- Target that tells a crane trolley's proximity switch that the end of travel is near.
- Datum: the girder's top face, its centre plane, and the switch's centre when the trolley's buffers touch.
- Fixing place: the top flange, 80 mm from centre plane to edge, with M8 threads 25 and 55 mm out, in line with the switch.
- Switch: its face looks toward the girder from 201 mm out. The 40 mm wide head spans 40 to 80 mm below the top face. It senses steel at up to 20 mm; aim for 12 mm.
- It must switch 50 mm before the buffers touch, and stay covered until they do.
- Trolley parts pass 123 mm below the top face; keep above 120 mm.
- No load but knocks and vibration. Salty air.
- 40 pieces yearly.

The target must hang in front of the switch but be fixed on top of the girder, so one strip with one bend does it. It is laser-cut from 6 mm S235, stiff enough to reach 109 mm past the flange's edge without a rib.

The foot lies on the flange with two 9 mm holes and runs out to 189 mm. That leaves 12 mm to the switch's face, and room within the 20 mm range for the trolley's side play. The leg drops to 100 mm below the top face. It reaches 20 mm below the head and stays 23 mm above the passing trolley parts.

Width sets the timing: at 100 mm, centred on the end position, its edge reaches the switch's centre 50 mm before the buffers touch. The leg is plain, and at the end position it covers the whole head, with 30 mm to spare on each side. A 16 × 50 mm slot at its middle would leave only 12 mm of steel before each side of the head and none before its middle: the switch might release there, and let the trolley drive on into its buffers.

CAD program (build123d, mm):

```python
"""Limit flag."""

from collections import namedtuple
from build123d import *

Strip = namedtuple("Strip", "path t width r holes")
X, Y, Z = Vector(1, 0, 0), Vector(0, 1, 0), Vector(0, 0, 1)
CLEAR = {5: 5.5, 6: 6.6, 8: 9, 10: 11, 12: 13.5, 16: 17.5, 20: 22}
FLAG_SCREW_Y = (-55, -25)
FLAG = Strip([(-10, 3), (-186, 3), (-186, -100)], 6, 100, 8, [(0, -10 - y, 0, CLEAR[8]) for y in FLAG_SCREW_Y])


def legs(strip):
    """Start, heading and length of each leg of a bent strip's middle line, which lies in the xz plane."""
    points = [Vector(x, 0, z) for x, z in strip.path]
    return [(a, (b - a).normalized(), (b - a).length) for a, b in zip(points, points[1:])]


def bent_strip(strip):
    """A strip with square bends; holes: (leg, distance along it, y, diameter)."""
    start, heading, _ = legs(strip)[0]
    with BuildPart() as part:
        with BuildLine(Plane.XZ) as middle:
            FilletPolyline(*strip.path, radius=strip.r + strip.t / 2)
        with BuildSketch(Plane(start, x_dir=Y, z_dir=heading)):
            Rectangle(strip.width, strip.t)
        sweep(path=middle.wire())
        for leg, along, y, d in strip.holes:
            start, heading, _ = legs(strip)[leg]
            with Locations(Plane(start + heading * along + Y * y, z_dir=heading.cross(Y))):
                Hole(d / 2, strip.t)
    return part.part


result = bent_strip(FLAG)  # the leg stays plain, to cover the switch's whole head
```
